The brush motor of a robot vacuum cleaner turns at 10,000 rpm and needs a gear on its shaft. The shaft is steel, 2.3 mm across and knurled.

Measured from the motor's face, the mating gear's teeth run from 7.9 to 10.9 mm, and the gear case's cover begins at 11.5 mm. The mating gear is acetal, with 64 teeth of module 0.5, a pressure angle of 20° and a profile shift of −0.3. Its axis is 19 mm from the shaft. When hair jams the brush, the motor gives up to 37 mN·m before it is cut off, and the gear must not slip on the shaft. The motor runs warm. Quantity: 50,000 a year.

At 19 mm centres, module 0.5 gives 76 teeth in all, so 12 are left for the pinion. So few would be undercut, and a profile shift of +0.3 avoids that.

The gear is 7.25 mm across the tips. Only 1.4 mm remains between the tooth roots and the bore, and a plastic ring that thin could creep on a warm shaft and slip. Brass keeps its grip and runs well against acetal. Free-cutting bar is turned and hobbed, and the 2.25 mm bore is pressed onto the knurl.

A jam puts 37 mN·m / 3 mm = 12 N on the teeth, or about 27 MPa over the 3 mm of contact. The pinion is 3.7 mm wide, so it covers the mating teeth with 0.3 mm or more over at each end when it starts 7.5 mm from the motor's face. It then stops 0.3 mm short of the cover.

The part in CadQuery (millimetres):

```python
"""Roller pinion. Its end toward the motor is at z = 0, 7.5 mm from the motor's face."""

from math import acos, cos, degrees, pi, radians, sin, tan
import cadquery as cq


def polar(r, angle):
    return r * cos(radians(angle)), r * sin(radians(angle))


PRESSURE_ANGLE, ADDENDUM, SHIFT, BACKLASH = 20, 0.95, 0.3, 0.1
PINION_TEETH = 12
PINION_MODULE = 0.5
PINION_WIDTH = 3.7
BIG_PINION_BORE = 2.25


def teeth(module, count, shift):
    """Involute spur teeth, one of them on the x axis."""
    slope, pitch = radians(PRESSURE_ANGLE), module * count / 2
    base, tip, root = pitch * cos(slope), pitch + module * (ADDENDUM + shift), pitch - module * (1.25 - shift)

    def half(r):
        roll = acos(min(1, base / r))
        return degrees((pi / 2 + 2 * shift * tan(slope) - BACKLASH / module / 2) / count + tan(slope) - slope - tan(roll) + roll)

    flank, step = (root, (max(root, base) + tip) / 2, tip), 360 / count
    outline = cq.Workplane("XY").moveTo(*polar(root, -half(root)))
    for k in range(count):
        a = k * step
        rise, fall = [polar(r, a - half(r)) for r in flank], [polar(r, a + half(r)) for r in flank[::-1]]
        if k:
            outline = outline.lineTo(*rise[0])
        outline = outline.threePointArc(*rise[1:]).lineTo(*fall[0]).threePointArc(*fall[1:])
    return outline.close()


bore = BIG_PINION_BORE

result = (
    teeth(PINION_MODULE, PINION_TEETH, SHIFT)
    .extrude(PINION_WIDTH)
    .cut(cq.Workplane("XY").circle(bore / 2).extrude(PINION_WIDTH))
)
```
